We need the fixed surface on each side of a survey drone's tail, left and right: two per aircraft, 200 a year. Everything is symmetrical about one level, z 131. x runs aft from the nose, y out from the centreline.

At y 45 it meets the fin's stub: a section from x 1079 to 1216, cut off at x 1159.5 for the elevator, 12.7 mm thick, with a 3 × 2.5 mm peg at x 1146. At y 268 it meets a tip: x 1083 to 1189, 9.8 mm thick, with peg holes of 3.2 mm at x 1114 and 1146, the second drawn out into a slot. The section between is a 9% aerofoil. A 6 mm carbon spar at x 1114 reaches out to y 220. The elevator hinges at x 1162 and needs 2.5 mm in front of that.

At 25 m/s the air loads each side with about 11 N. Weight this far aft upsets the balance, so keep it light.

Because the section is symmetrical and every seat lies at one level, a single part turned over serves the other side. That halves the spares to be stocked.

It is sintered in PA12, standing on its root rib, with a 0.7 mm skin. Five ribs 0.8 mm thick, about 56 mm apart, hold the skin. Windows in them let the powder out and leave a 2.2 mm rim.

The spar carries the bending: 11 N × 0.11 m = 1.2 N m, about 110 MPa in a tube with a 5 mm bore. Four ribs carry collars for it, 7.8 mm across. The fifth lies beyond its end and has none.

At the root the spar places the part, so the fin's peg gets a slot along x and only stops rotation. Two pegs at the outer end place the tip. The rear is closed by a 0.7 mm wall at x 1159.5, which leaves the elevator its 2.5 mm.

The part in build123d (millimetres):

```python
"""Tailplane. The left half, drawn at negative y; turned over, it serves on the right."""

import math
from bisect import bisect
from build123d import *

SKIN = 0.7
RIB = 0.8
TAIL_RIM = 2.2
EDGE = 1.0  # thickness of every trailing edge
FIT = 0.2  # play of printed bores and pockets
LEAD_IN = 0.4
PEG_D, PEG_L = 3, 2.5  # locating pegs at the glued seams
PEG_FLOAT = 0.5  # one peg or the spar places a seam; the other pegs lie in slots that point at it, with this much more room each way
WING_FLOAT = 0.9  # room each way in a drawn-out hole, unless told; the peg's slot takes PEG_FLOAT instead
TAIL = [(0, 1078, 1222, 0, 0.09, 0), (268, 1083, 1189, 0, 0.09, 0), (276, 1090, 1189, 0, 0.085, 0), (282, 1108, 1190, 0, 0.07, 0), (286, 1140, 1191, 0, 0.04, 0)]
TAIL_Z, STUB_Y = 131, 45
TAIL_END = TAIL[1][0]
TAIL_SPAR_X, TAIL_SPAR_D, TAIL_SPAR_L = 1114, 6, 440
TAIL_WINDOWS, TAIL_PEG_X = [(1070, 1108), (1120, 1140)], 1146
ELEVATOR_X = 1162
HINGE_GAP = 2.5


def block(x, y, z):
    """A box from its three ranges."""
    x, y, z = sorted(x), sorted(y), sorted(z)
    return Solid.make_box(x[1] - x[0], y[1] - y[0], z[1] - z[0], Plane((x[0], y[0], z[0])))


def about(centre, size):
    return centre - size / 2, centre + size / 2


def rod(d, start, way, length):
    return Solid.make_cylinder(d / 2, length, Plane(start, z_dir=way))


def bore(d, mouth, way, depth):
    """A hole with a lead-in at its mouth."""
    lead = Solid.make_cone(d / 2 + LEAD_IN + 0.1, d / 2, LEAD_IN + 0.1, Plane(Vector(mouth) - Vector(way) * 0.1, z_dir=way))
    return rod(d, mouth, way, depth).fuse(lead)


def oblong(d, mouth, way, depth, room=WING_FLOAT, along=(1, 0, 0)):
    """A hole that is drawn out to both sides, for what must float that way."""
    with BuildSketch() as outline:
        SlotCenterToCenter(2 * room, d)
    return Solid.extrude(Plane(mouth, x_dir=along, z_dir=way) * outline.face(), Vector(way) * depth)


def peg(foot, way):
    body = rod(PEG_D, Vector(foot) - Vector(way) * 0.5, way, PEG_L + 0.5)
    return body.chamfer(LEAD_IN, None, body.faces().sort_by(Axis(foot, way))[-1].edges())


X, Y, Z = Vector(1, 0, 0), Vector(0, 1, 0), Vector(0, 0, 1)
ALL = (-1500, 1500)


def blend(rows, at):
    """The row at a station, on curves that pass through the given rows and never overshoot them."""
    rates = [[(v - u) / (b[0] - a[0]) for u, v in zip(a, b)] for a, b in zip(rows, rows[1:])]
    slopes = [rates[0], *([2 * p * q / (p + q) if p * q > 0 else 0 for p, q in zip(a, b)] for a, b in zip(rates, rates[1:])), rates[-1]]
    k = min(max(bisect([r[0] for r in rows], at) - 1, 0), len(rows) - 2)
    h = rows[k + 1][0] - rows[k][0]
    t = (at - rows[k][0]) / h
    return [(1 + 2 * t) * (1 - t) ** 2 * a + t * (1 - t) ** 2 * h * p + t * t * (3 - 2 * t) * b + t * t * (t - 1) * h * q for a, b, p, q in zip(rows[k], rows[k + 1], slopes[k], slopes[k + 1])]


def stations(first, last, count, crowd=1):
    return [first + (last - first) * (k / count) ** crowd for k in range(count + 1)]


def foil_row(rows, at):
    """Straight from the first row to the second, then curving into the tip."""
    at = abs(at)
    if at > rows[1][0]:
        return blend(rows, at)
    return [a + (b - a) * (at - rows[0][0]) / (rows[1][0] - rows[0][0]) for a, b in zip(*rows[:2])]


def half_thickness(row, u):
    """NACA four-digit thickness at the part u of the chord, opened to a printable trailing edge."""
    return 5 * row[4] * (row[2] - row[1]) * (0.2969 * u**0.5 - 0.126 * u - 0.3516 * u**2 + 0.2843 * u**3 - 0.1036 * u**4) + EDGE / 2 * u


def foil_point(row, u, height):
    """The point at a height above the camber line."""
    _, front, back, rise, _, camber = row
    run = 0.4 if u < 0.4 else 0.6
    lean = math.atan(2 * camber * (0.4 - u) / run**2)
    return Vector(front + (back - front) * u - height * math.sin(lean), rise + (back - front) * camber * (1 - ((u - 0.4) / run) ** 2) + height * math.cos(lean))


def foil_section(rows, at, depth=0, round_nose=False):
    """The aerofoil in the plane z = at, x aft and y toward its upper side, a depth under its surface. Inside, a slim nose ends in a flat."""
    row, near = foil_row(rows, at), [foil_row(rows, at + step) for step in (-0.5, 0.5)]
    chord = row[2] - row[1]

    def under(run, side):
        u = max(run * run, 1e-12)
        lean = math.atan2(half_thickness(row, u + 1e-7) - half_thickness(row, u), 1e-7 * chord)
        moved = [foil_point(r, u, side * half_thickness(r, u)) for r in near]
        deep = depth * math.hypot(1, (moved[1] - moved[0]).dot(Vector(-math.sin(lean), side * math.cos(lean))))
        return u + deep * math.sin(lean) / chord, half_thickness(row, u) - deep * math.cos(lean)

    def closes(inside, outside):
        for _ in range(20):
            middle = (inside + outside) / 2
            inside, outside = (middle, outside) if under(middle, 1)[1] + under(middle, -1)[1] > 0.8 else (inside, middle)
        return inside

    def point(run, side):
        u, height = under(run, side)
        return foil_point(row, u, side * height) + Z * at

    if depth <= 0 or round_nose:
        runs = stations(0, closes(0.55, 1) if depth > 0 else 1, 14)
        points = [point(t, 1) for t in runs[::-1]] + [point(t, -1) for t in runs[1:]]
        return Wire([Edge.make_spline(points, parameters=list(range(len(points)))), Edge.make_line(points[-1], points[0])])
    runs = stations(closes(0.55, 0), closes(0.55, 1), 14)
    upper, lower = [point(t, 1) for t in runs[::-1]], [point(t, -1) for t in runs]
    sides = [Edge.make_spline(side, parameters=list(range(len(side)))) for side in (upper, lower)]
    return Wire([sides[0], Edge.make_line(upper[-1], lower[0]), sides[1], Edge.make_line(lower[-1], upper[0])])


def foil(rows, plane, places, depth=0):
    return Solid.make_loft([plane * foil_section(rows, at, depth) for at in places], ruled=len(places) < 4)


TAIL_PLANE = Plane((0, 0, TAIL_Z), x_dir=X, z_dir=-Y)


def peg_slot(place, way, along=X):
    return oblong(PEG_D + FIT, place, way, PEG_L + 0.5, PEG_FLOAT, along)


ELEVATOR_HINGE = Plane((ELEVATOR_X, 0, TAIL_Z), x_dir=X, z_dir=Y)


def foil_room(rows, plane, places, ribs, windows, rim, solid=(), skin=SKIN):
    """The room in a panel: its bays, and the windows through the ribs. ribs: stations; windows: ranges of x; solid: what stays."""
    reach = (min(ribs) - 1.5, min(max(ribs) + 1.5, max(places) + 1.5))
    through = foil(rows, plane, reach, rim)
    with BuildPart() as room:
        add(foil(rows, plane, places, skin))
        add([plane * block(ALL, ALL, about(at, RIB * (2 if at in (min(places), max(places)) else 1))) for at in ribs], mode=Mode.SUBTRACT)
        add([through & block(x, ALL, ALL) for x in windows])
        for boss in solid:
            add(boss, mode=Mode.SUBTRACT)
    return room.part


def behind_elevator_hinge(wall=0):
    return ELEVATOR_HINGE * block((-HINGE_GAP - wall, 90), ALL, ALL)


span = (STUB_Y, TAIL_END)
ribs = stations(*span, 4)
collars = [rod(TAIL_SPAR_D + 1.8, (TAIL_SPAR_X, 2 - y, TAIL_Z), -Y, 4) for y in ribs[:-1]]
with BuildPart() as half:
    add(foil(TAIL, TAIL_PLANE, span))
    add(foil_room(TAIL, TAIL_PLANE, span, ribs, TAIL_WINDOWS, TAIL_RIM, [behind_elevator_hinge(SKIN), *collars]), mode=Mode.SUBTRACT)
    add(behind_elevator_hinge(), mode=Mode.SUBTRACT)
    add(bore(TAIL_SPAR_D + FIT, (TAIL_SPAR_X, -STUB_Y, TAIL_Z), -Y, TAIL_SPAR_L / 2 - STUB_Y), mode=Mode.SUBTRACT)
    add(peg_slot((TAIL_PEG_X, -STUB_Y, TAIL_Z), -Y), mode=Mode.SUBTRACT)
    add([peg((x, -TAIL_END, TAIL_Z), -Y) for x in (TAIL_SPAR_X, TAIL_PEG_X)])

result = half.part
```
